- Fixed half of a hollow-shaft gimbal motor. Depths run from the mounting face; the terminal board marks 0°.
- Host: four M2.5 on a 38.5 mm circle at 45°, entering 2.5 mm. Encoder: three M2 on 26 mm, at ±52° and 165° counter-clockwise from behind.
- Bearings 15 × 21 × 4 mm at depths 0–4 and 8.2–12.2; a wave washer, 20.6 mm across, fills 7.8–8.2.
- Wound core: 30 mm bore, flat 14.75 mm from the axis at 180°, depths 5.8–15.6. Wires reach up to 4.7.
- Turning drum: 49 mm outside, 46.5 mm bore, end at 3.25.
- Board 16 × 11 × 0.8 mm, centred 16.9 mm out, top 1 mm deep; M1.6 screws 11.7 mm apart. Three 0.9 mm upright leads, 14.45 mm out, 2.54 mm pitch.
- Loads: 45 N sideways, 58 N axially, 0.49 N m, 8 W of heat.
- 3,000 a year.

Everything fixed in the motor hangs on this piece, and both bearings must line up with the core. I turn it from 6061-T6 bar, with the core seat and both bearing seats in one chucking. Aluminium also leads the 8 W into the host.

A 29.92 mm tube carries the core outside and the deeper bearing inside; the other bearing sits in the plate. A 3.8 mm ledge parts them. The outer bearing gets a light press seat; the deeper one gets 21.01 mm, so that it can slide and follow its washer. A flat on the tube clocks the core and takes its torque. An opposite flat, 13.8 mm from the axis, leaves the leads 0.2 mm.

The plate is 3 mm thick at the rim, 0.25 mm short of the drum. Inside the drum it is 4.4 mm, because the M2.5 holes are drilled 3.9 mm deep and must stay blind. That still clears the wires by 0.3 mm. The holes' bottoms must be milled flat, as drawn: a 118° drill point would reach 4.5 mm and break through.

A 1.8 mm pocket sinks the board, and an 8 × 10 mm window lets the leads up.

The model, in build123d:

```python
"""Base. Rear plate with the tube that carries core and bearings. Origin: the middle of the mounting face.
Depths run along -Z, and the brief's 0° is -Y. CORE_Z, CORE_TOP, COMB_Z and FRONT_BEARING_Z are heights from the motor's other end, 18 mm away."""

import math
from build123d import *

MOTOR_D, BODY_H = 49, 18
LEAD_IN, EDGE_BREAK = 0.3, 0.1
RELIEF_W, RELIEF_DEPTH = 0.8, 0.15  # groove at the core's shoulder
BEARING_D = 21
BEARING_W = 4
SHIM_T = 0.2
WAVE_FITTED = 0.4
SHEETS = 28
SHEET_T = 0.35
CORE_BORE = 30
CORE_FLAT = 14.75
CORE_Z = 2.4
CORE_H = SHEETS * SHEET_T
CORE_TOP = CORE_Z + CORE_H
PLATE_T, STEP_D, STEP_H, RIM_CHAMFER = 3, 47.6, 0.4, 0.25
DECK_D, DECK_T = 45.5, 4.4  # inside the drum the plate is thick enough for blind frame holes
SEAT_D = BEARING_D - 0.01
SLIDING_SEAT_D = BEARING_D + 0.01  # G6: the front outer ring follows the wave washer
LEDGE_D, SHOULDER_D = 19.8, 31.2
BOND_LINE = 0.04  # between tube and core
MOUNT_PCD, MOUNT_M, MOUNT_PITCH, MOUNT_SINK, MOUNT_HOLES, MOUNT_START = 38.5, 2.5, 0.45, 3, 4, 45
MOUNT_THREAD, MOUNT_DRILL = 3.2, 3.9  # screws enter 2.5, clear of the tap's lead; blind, so that a longer one stops short of the winding
ENCODER_PCD, ENCODER_M, ENCODER_PITCH, ENCODER_SINK, ENCODER_ANGLES = 26, 2, 0.4, 2.5, (75, 218, 322)
ENCODER_THREAD, ENCODER_DRILL, DRILL_POINT = 2.8, 3.6, 140  # blind
POCKET_DEPTH, POCKET_PLAY = 1.8, 0.15  # sunk until solder and screw heads end 0.5 below the mounting face
WINDOW_W, WINDOW_H, WINDOW_R, WINDOW_DEPTH = 8, 10, 1.6, 4.6  # lets the leads up and clears the pads
LEAD_FLAT = 13.8  # the upright leads pass along it as the core goes on
SHOULDER_DEPTH = BODY_H - CORE_TOP
TUBE_D, TUBE_FLAT = CORE_BORE - 2 * BOND_LINE, CORE_FLAT - BOND_LINE
BOARD_W = 16
BOARD_H = 11
BOARD_R = 2
BOARD_Y = -16.9
FIXING_SPAN = 11.7
FIXING_XS = [k * FIXING_SPAN / 2 for k in (-1, 1)]
SCREW_M = 1.6
COMB_Z = 5.6
FRONT_BEARING_Z = COMB_Z + SHIM_T
FRONT_SEAT_DEPTH = BEARING_W + WAVE_FITTED
BASE_H, TUBE_L = BODY_H - FRONT_BEARING_Z, CORE_TOP - FRONT_BEARING_Z
UP = (Align.CENTER, Align.CENTER, Align.MIN)
DOWN = (Align.CENTER, Align.CENTER, Align.MAX)


def polar(r, angle):
    return r * math.cos(math.radians(angle)), r * math.sin(math.radians(angle))


def rims(part, *places):
    """The round edges about the axis at these (diameter, z)."""
    return [e for e in part.edges().filter_by(GeomType.CIRCLE) for d, z in places
            if abs(2 * e.radius - d) < 1e-3 and (e.arc_center - Vector(0, 0, z)).length < 1e-3]


MOUNT_SPOTS = [polar(MOUNT_PCD / 2, MOUNT_START + k * 360 / MOUNT_HOLES) for k in range(MOUNT_HOLES)]
ENCODER_SPOTS = [polar(ENCODER_PCD / 2, a) for a in ENCODER_ANGLES]
FIXING_SPOTS = [(x, BOARD_Y) for x in FIXING_XS]

with BuildPart() as base:
    # Plate, deck, core shoulder and tube
    Cylinder(STEP_D / 2, STEP_H, align=DOWN)
    with Locations((0, 0, -STEP_H)):
        Cylinder(MOTOR_D / 2, PLATE_T - STEP_H, align=DOWN)
    Cylinder(DECK_D / 2, DECK_T, align=DOWN)
    Cylinder(SHOULDER_D / 2, SHOULDER_DEPTH, align=DOWN)
    Cylinder(TUBE_D / 2 - RELIEF_DEPTH, SHOULDER_DEPTH + RELIEF_W, align=DOWN)
    with Locations((0, 0, -BASE_H)):
        Cylinder(TUBE_D / 2, TUBE_L - RELIEF_W, align=UP)
        # Two bearing seats with a ledge between them
        Cylinder(LEDGE_D / 2, BASE_H, align=UP, mode=Mode.SUBTRACT)
        Cylinder(SLIDING_SEAT_D / 2, FRONT_SEAT_DEPTH, align=UP, mode=Mode.SUBTRACT)
    Cylinder(SEAT_D / 2, BEARING_W, align=DOWN, mode=Mode.SUBTRACT)
    chamfer(rims(base, (STEP_D, 0), (MOTOR_D, -STEP_H)), RIM_CHAMFER)
    chamfer(rims(base, (SEAT_D, 0), (SLIDING_SEAT_D, -BASE_H), (TUBE_D, -BASE_H), (DECK_D, -DECK_T)), LEAD_IN)
    chamfer(rims(base, (MOTOR_D, -PLATE_T)), EDGE_BREAK)
    # The flat that clocks the core and takes its torque, and the leads' flat opposite
    with Locations((0, TUBE_FLAT, -BASE_H)):
        Box(TUBE_D, TUBE_D, TUBE_L, align=(Align.CENTER, Align.MIN, Align.MIN), mode=Mode.SUBTRACT)
    with Locations((0, -LEAD_FLAT, -BASE_H)):
        Box(TUBE_D, TUBE_D, BASE_H - DECK_T, align=(Align.CENTER, Align.MAX, Align.MIN), mode=Mode.SUBTRACT)
    # Board pocket and lead window
    with BuildSketch(), Locations((0, BOARD_Y)):
        RectangleRounded(BOARD_W + 2 * POCKET_PLAY, BOARD_H + 2 * POCKET_PLAY, BOARD_R + POCKET_PLAY)
    extrude(amount=-POCKET_DEPTH, mode=Mode.SUBTRACT)
    chamfer(base.faces().sort_by(Axis.Z)[-1].inner_wires().sort_by(Axis.Y)[0].edges(), EDGE_BREAK)
    with BuildSketch(), Locations((0, BOARD_Y)):
        RectangleRounded(WINDOW_W, WINDOW_H, WINDOW_R)
    extrude(amount=-WINDOW_DEPTH, mode=Mode.SUBTRACT)
    # Tapped holes: frame, optional encoder board, phase board
    with Locations(*MOUNT_SPOTS):
        CounterSinkHole(MOUNT_M / 2, MOUNT_SINK / 2, MOUNT_THREAD, 90)
        Hole((MOUNT_M - MOUNT_PITCH) / 2, MOUNT_DRILL)
    drill_r = (ENCODER_M - ENCODER_PITCH) / 2
    with Locations(*ENCODER_SPOTS):
        CounterSinkHole(ENCODER_M / 2, ENCODER_SINK / 2, ENCODER_THREAD, 90)
        Hole(drill_r, ENCODER_DRILL)
        with Locations((0, 0, -ENCODER_DRILL)):
            Cone(0, drill_r, drill_r / math.tan(math.radians(DRILL_POINT / 2)), align=DOWN, mode=Mode.SUBTRACT)
    with Locations(*[(x, y, -POCKET_DEPTH) for x, y in FIXING_SPOTS]):
        CounterSinkHole(SCREW_M / 2, SCREW_M / 2 + EDGE_BREAK, DECK_T - POCKET_DEPTH, 90)

result = base.part
```
